A towable trencher carries its petrol engine on top of a steel box beam. This part joins the two.

Datum: x runs along the beam from the engine's shaft, y across it from the beam's centre line.

- Engine feet: four 11 mm holes for M10 bolts, at x = -123 and 72, y = ±51.5. The base covers 227 x 132 mm, centred at x = -25.5.
- Beam: 100 mm wide, flat on top, outer corners of 9 mm radius. Its inside can't be reached.
- A tongue on the beam ends at x = -148.
- On each flank of the beam, a 6 mm thick gusset at x = 27 reaches up to the beam's top.
- Engine: about 25 kg, 6 kW at 3,600 rpm, single cylinder, so it shakes.
- The engine must come off from above with a spanner.
- Outdoors, in mud and rain.
- 1,000 a year.

The bolt pattern decides this part. The hole centres lie at 51.5 mm, just 1.5 mm outside the beam's flank, so the beam's side wall is right under each bolt and a nut has no room. The plate therefore carries the threads itself: four M10 holes, tapped after welding. I take 12 mm of S355, which gives 1.2 diameters of thread.

It is laser-cut to 235 x 140 mm with 10 mm corners. That leaves 20 mm from hole centre to the ends and 18.5 mm to the sides. It also overhangs the beam by 20 mm on each side, so a weld can run along both flanks from below, in the groove over the beam's rounded corners. It can't run full length: the bolt holes open right over that groove, and weld metal would close them. So it stops 15 mm short of each hole's centre and breaks at the gusset, which leaves 195 - 30 - 6 = 159 mm on each side. The rear edge is at x = -143 and clears the tongue by 5 mm. The engine's torque is only 6,000 W / 377 rad/s = 16 N m. Shaking is the real load, and thick plate with these long welds between the bolts is the answer to it.

CAD program (FreeCAD, mm):

```python
"""Engine plate."""

import FreeCAD as App
import Part
from FreeCAD import Vector

HEAVY = 12
ENGINE_BOLTS = [(x, y) for x in (-123, 72) for y in (-51.5, 51.5)]
ENGINE_PLATE = (235, 140)
ENGINE_PLATE_X = -25.5

t = HEAVY

length, width = ENGINE_PLATE
flat = Part.makeBox(length, width, t, Vector(ENGINE_PLATE_X - length / 2, -width / 2, 0))
upright = [e for e in flat.Edges if e.BoundBox.ZLength > t / 2]
flat = flat.makeFillet(10, upright)

holes = [Part.makeCylinder(10 / 2, t + 2, Vector(x, y, -1)) for x, y in ENGINE_BOLTS]
flat = flat.cut(holes)

result = flat
Part.show(result)
```
